- The front half of a small robot's head: its face, and the mount for its camera. It should pass for polished metal, with no screw heads on the front.
- Datum: the nodding axis, along x; y rearward, z up.
- Rear half shell: meets this one at y 4.
- Carrier on the nodding servo: front face at y -11.5. M2.5 screws arrive from behind at x ±7, z 30.
- Dark face panel, 1.5 mm thick, about 26 mm wide at the chin, 42 at the brow and 40 high. It leans back 4°.
- Camera: 32 x 32 mm board with holes at 28 x 28. Its 9 mm lens reaches 9 mm ahead of the board and sits 9 mm above the axis.
- The servo's front is at y -10.
- A neck fork, 33 mm wide over its cheeks, enters from below; the head nods ±30° round it.
- The robot falls on its face at times. Head mass is 0.08 kg.
- Yearly need: 25.

A face with curves in every direction, posts inside and 25 copies a year points to sintered PA12. It is smoothed and sprayed with a mirror coat. The wall is 1.3 mm.

The panel lies in a recess 4 mm deep with a bevelled rim, so its surface sits 2.5 mm back and is less likely to hit the floor first. A 1.5 mm floor backs it.

Four 5 mm posts behind that floor hold the camera's board 9.5 mm behind the face. The lens then ends 0.5 mm short of the face plane, in a 9.6 mm hole. The posts have 1.6 mm pilot holes for tapping screws.

To keep the front free of screws, two 8 mm bosses run back from the brow to the carrier and take threaded inserts. The long screws come from the rear half.

The underside is cut open to a width of 41 mm, 4 mm clear of the fork at each side while the head is level. Ahead of y -12 the opening narrows, to 30 mm at its front end. With the head nodded 30° down, the fork's cheeks, 17.2 mm from front to rear, swing forward to y -17 and have about 1.3 mm left at each side. A front end of 24 mm would leave them only about 0.1 mm. Sintering and the coat vary by more than that, so they would rub.

The model, in CadQuery:

```python
"""Head front."""

import math
import cadquery as cq

WALL = 1.3
RIB = 1.5
BOSS_D = 8
INSERT_HOLE = 3.5
INSERT_LENGTH = 4
M2_PILOT = 1.6
MINI_HALF = 10
MINI_HORN_FACE = 14.5
NECK_HALF = MINI_HORN_FACE
CAMERA_HOLES = [(x, y) for x in (-14, 14) for y in (-14, 14)]
HEAD_ROWS = [(-12, 17.5, 29, 21, 20), (8, 21.5, 36, 28, 24.5), (28, 25.5, 37.5, 30, 26.5), (52, 25.5, 32.5, 25.5, 23.5)]
FACE_Y, FACE_TILT, HEAD_TOP, CROWN_R, HEAD_EDGE = -26.5, 4, 50, 95, 5
FACE = [(13.5, -3.5, 2.5), (21.5, 37, 4)]
FACE_DEPTH = 4
FACE_BEVEL = 1.8
LENS_Z, LENS_D, CAMERA_DEPTH = 9, 9, 9.5
HEAD_SPLIT = 4
HEAD_SCREWS = [(-7, 30), (7, 30)]
TILT = math.radians(FACE_TILT)
# Looks into the head, so depths behind the face are positive
FACE_PLANE = cq.Plane(origin=(0, FACE_Y, 0), xDir=(-1, 0, 0), normal=(0, math.cos(TILT), -math.sin(TILT)))
FAR = 200


def outline(corners, inset=0):
    """A convex, counterclockwise polygon of (u, v, corner radius), moved inward by inset."""
    spots = [cq.Vector(u, v) for u, v, _ in corners]
    ends, edges = [], []
    for k, corner in enumerate(corners):
        a = (spots[k] - spots[k - 1]).normalized()
        b = (spots[(k + 1) % len(spots)] - spots[k]).normalized()
        turn = math.atan2(a.cross(b).z, a.dot(b))
        spot = spots[k] + cq.Vector(0, 0, 1).cross(a + b) * (inset / (1 + a.dot(b)))
        run = max(corner[2] - inset, 0) * math.tan(turn / 2)
        ends.append((spot - a * run, spot + b * run))
        if run > 1e-6:
            edges.append(cq.Edge.makeTangentArc(ends[-1][0], a, ends[-1][1]))
    edges += [cq.Edge.makeLine(p[1], q[0]) for p, q in zip(ends, ends[1:] + ends[:1])]
    return cq.Wire.assembleEdges(edges)


def both_sides(corners):
    return corners + [(-u, *rest) for u, *rest in reversed(corners)]


def behind_face(depth):
    return cq.Workplane(FACE_PLANE).workplane(offset=depth)


def head_skin(inset):
    slope = math.tan(TILT)
    rows = [
        outline(both_sides([(face, FACE_Y + slope * z, 6), (temple, -4, 20), (back, y, 16)]), inset).moved(
            cq.Location(cq.Vector(0, 0, z))
        )
        for z, face, temple, back, y in HEAD_ROWS
    ]
    crown = cq.Workplane("XZ", origin=(0, 0, HEAD_TOP - CROWN_R)).sphere(CROWN_R - inset)
    skin = (
        cq.Workplane(obj=cq.Solid.makeLoft(rows))
        .intersect(crown)
        .faces("%SPHERE")
        .edges()
        .fillet(HEAD_EDGE - inset)
    )
    if inset:
        skin = skin.cut(
            cq.Workplane("XY", origin=(0, 0, HEAD_ROWS[0][0] + inset)).rect(2 * FAR, 2 * FAR).extrude(-FAR)
        )
    return skin.faces("<Z").edges().fillet(3.5 - inset)


face, seat = both_sides(FACE), -MINI_HALF - 1.5
posts = [(x, LENS_Z + z) for x, z in CAMERA_HOLES]

shell = (
    head_skin(0)
    .cut(head_skin(WALL))
    .intersect(cq.Workplane("XZ", origin=(0, HEAD_SPLIT, 0)).rect(2 * FAR, 2 * FAR).extrude(FAR))
)

# The front end is wide enough for the neck fork's cheeks with the head nodded 30 degrees down
neck = outline(both_sides([(15, -21.5, 2), (NECK_HALF + 6, -12, 4), (NECK_HALF + 6, 10, 4), (14, 30, 0)]))
shell = shell.cut(
    cq.Workplane("XY", origin=(0, 0, HEAD_ROWS[0][0] + 4)).placeSketch(cq.Sketch().face(neck)).extrude(-FAR)
)

head_posts = (
    cq.Workplane("XZ", origin=(0, seat, 0))
    .pushPoints(HEAD_SCREWS)
    .circle(BOSS_D / 2)
    .extrude(FAR)
    .intersect(head_skin(WALL / 2))
)
face_pad = (
    behind_face(1)
    .placeSketch(cq.Sketch().face(outline(face, -FACE_BEVEL - 0.5)))
    .extrude(FACE_DEPTH + RIB - 1)
)
camera_posts = behind_face(1).pushPoints(posts).circle(5 / 2).extrude(CAMERA_DEPTH - 1)
shell = shell.union(head_posts).union(face_pad).union(camera_posts)

face_pocket = behind_face(-1).placeSketch(cq.Sketch().face(outline(face))).extrude(FACE_DEPTH + 1)
face_bevel = cq.Solid.makeLoft(
    [outline(face, y - FACE_BEVEL).moved(behind_face(y).plane.location) for y in (-0.5, FACE_BEVEL)]
)
lens_hole = behind_face(0).center(0, LENS_Z).circle((LENS_D + 0.6) / 2).extrude(CAMERA_DEPTH)
pilots = behind_face(FACE_DEPTH + 1).pushPoints(posts).circle(M2_PILOT / 2).extrude(CAMERA_DEPTH - FACE_DEPTH - 1)
inserts = (
    cq.Workplane("XZ", origin=(0, seat, 0))
    .pushPoints(HEAD_SCREWS)
    .circle(INSERT_HOLE / 2)
    .extrude(INSERT_LENGTH + 1)
)
shell = shell.cut(face_pocket).cut(cq.Workplane(obj=face_bevel)).cut(lens_hole).cut(pilots).cut(inserts)

result = shell
```
